Please design the brace that stands behind an aircraft's nose frame, one on each side of the middle. It stops the frame from being pushed back by the nose wheel, and props the deck under the ballast.

x runs forward, z up from the ground, y out from the middle. The brace fits between a rear frame whose front face is at x 681 and the nose frame, whose rear face is at x 790. Both frames are 6 thick, with a slot 6.35 wide and 24.25 high at y 33, z 310. The deck's underside is at z 334. The inside of the belly is at z 279 to 280 there. Keep between y 16, where a servo's plate ends, and y 38, where washers under the deck begin.

Load: up to 2.3 kN rearward at z 292, and half of 4 kg of ballast at 7.5 g. Fuel and rain may collect below. Make 80 a year.

This is a flat strut in compression, so I cut it from 6 mm birch plywood on the laser and varnish it against fuel and rain.

It fills the whole height from belly to deck, about 55 mm. The 2.3 kN acts some 14 mm below its middle, which gives 2,300 / 330 + 2,300 x 14 / 3,025 = 18 MPa at the lower edge. At the nose frame only the shoulders beside the slot bear, 182 mm² with their centroid 12.4 mm above the load, which gives 2,300 / 182 + 2,300 x 12.4 x 24.7 / 70,600 = 23 MPa. Birch plywood takes some 29 MPa along its face grain but only about 23 across it, so the face grain must run fore and aft. Plywood then carries that, and the skin and deck bonded along its edges keep it from buckling.

The lower edge follows the belly less a glue line at its outer face. The belly falls toward the middle, so the gap opens to about 1 mm at the inner face, and thickened epoxy fills it. The upper edge is straight and bears the deck, so the ballast's 150 N or so goes directly into the hull. A tab 24 high at each end fills the frame's slot and places the brace in the jig, while the shoulders above and below it take the thrust.

The model, in CadQuery:

```python
"""Nose keel. Braces the nose frame beside the steering head, and bears the deck under the ballast. Its x and y are the aircraft's x and z."""

from itertools import pairwise
import cadquery as cq

BOND = 0.1  # glue line
PLY, THICK_PLY = 4, 6
POD_ROWS = (  # x, half width, belly, top, fullness of the shoulder and of the bilge (0.7 is an ellipse)
    (-815, 62, 470, 590, 2.5, 1.2),
    (-780, 84, 440, 608, 3.0, 1.5),
    (-740, 99, 412, 620, 3.6, 1.7),
    (-660, 114, 372, 633, 5.0, 2.1),
    (-575, 121, 342, 638, 6.0, 2.4),
    (-450, 125, 315, 639, 6.8, 2.5),
    (-300, 126, 303, 637, 7.0, 2.5),
    (-150, 126, 296, 632, 7.0, 2.5),
    (0, 126, 291, 627, 7.0, 2.5),
    (150, 126, 287, 622, 7.0, 2.5),
    (300, 124, 283, 611, 6.5, 2.5),
    (450, 119, 278, 588, 5.5, 2.4),
    (600, 108, 275, 548, 4.5, 2.1),
    (720, 93, 274, 500, 3.4, 1.8),
    (810, 76, 274, 452, 2.4, 1.4),
    (880, 56, 277, 404, 1.5, 1.1),
    (920, 39, 286, 371, 1.1, 0.9),
    (940, 24, 300, 350, 0.9, 0.8),
    (947, 14, 311, 339, 0.8, 0.8),
    (950, 6, 319, 331, 0.8, 0.8),
)
POD_WALL = 2
WAIST, TUMBLEHOME, CROWN = 0.35, 0.04, 0.03  # height of the widest line, lean of the sides, fall of top and belly
FRAMES = {  # x of the middle, thickness
    "nose": (793, 6),
    "ballast": (678, THICK_PLY),
}
NOSE_KEEL_Y = 33
NOSE_KEEL_TAB_Z = 310
TAB = 24
DECK_Z = 338


def solve(function, low, high):
    """Where a function that changes its sign once between low and high is zero."""
    rising = function(high) > function(low)
    for _ in range(22):
        middle = (low + high) / 2
        low, high = (low, middle) if (function(middle) > 0) == rising else (middle, high)
    return middle


def pod_row(x):
    """The pod's sizes at x, on curves that pass through the rows and never overshoot them."""
    def rate(k, i):
        steps = [(b[i] - a[i]) / (b[0] - a[0]) for a, b in pairwise(POD_ROWS[max(k - 1, 0):k + 2])]
        return 2 * steps[0] * steps[-1] / (steps[0] + steps[-1]) if steps[0] * steps[-1] > 0 else 0

    k = min(max(sum(row[0] <= x for row in POD_ROWS) - 1, 0), len(POD_ROWS) - 2)
    a, b = POD_ROWS[k:k + 2]
    step = b[0] - a[0]
    t = (x - a[0]) / step
    return [(1 + 2 * t) * (1 - t) ** 2 * a[i] + t * (1 - t) ** 2 * step * rate(k, i) + t * t * (3 - 2 * t) * b[i] + t * t * (t - 1) * step * rate(k + 1, i) for i in range(1, 6)]


def pod_point(x, t):
    """A point of the left side of the belly: t runs from the keel (0) to the widest line (1)."""
    half, belly, top, _, weight = pod_row(x)
    waist = belly + WAIST * (top - belly)
    corner = belly + CROWN * half
    a, b, c = (1 - t) ** 2, 2 * weight * t * (1 - t), t * t
    return cq.Vector(x, (b * (1 - TUMBLEHOME) + c) * half / (a + b + c), (a * belly + b * corner + c * waist) / (a + b + c))


def pod_normal(x, t):
    here = pod_point(x, t)
    return (pod_point(x, t + 1e-4) - here).cross(pod_point(x + 0.01, t) - here).normalized()


def bilge(x, y):
    """Height of the glue line on the inside of the belly."""
    t = solve(lambda t: pod_point(x, t).y - y, 0, 1)
    return pod_point(x, t).z - (POD_WALL + BOND) / pod_normal(x, t).z


def frame_faces(name):
    x, thickness = FRAMES[name]
    return x - thickness / 2, x + thickness / 2


def bilge_line(rear, front, y, count):
    start, end = frame_faces(rear)[1], frame_faces(front)[0]
    return [(x, bilge(x, y)) for x in (start + (end - start) * k / count for k in range(count + 1))]


edge = bilge_line("ballast", "nose", NOSE_KEEL_Y + THICK_PLY / 2, 4)
keel = (
    cq.Workplane("XY")
    .spline(edge, parameters=list(range(len(edge))))
    .lineTo(edge[-1][0], DECK_Z - PLY)
    .lineTo(edge[0][0], DECK_Z - PLY)
    .close()
    .extrude(THICK_PLY / 2, both=True)
)

# Tabs that fill the frames' slots
for frame in ("ballast", "nose"):
    x, thickness = FRAMES[frame]
    keel = keel.union(cq.Workplane("XY").box(thickness, TAB, THICK_PLY).translate((x, NOSE_KEEL_TAB_Z, 0)))

result = keel
```
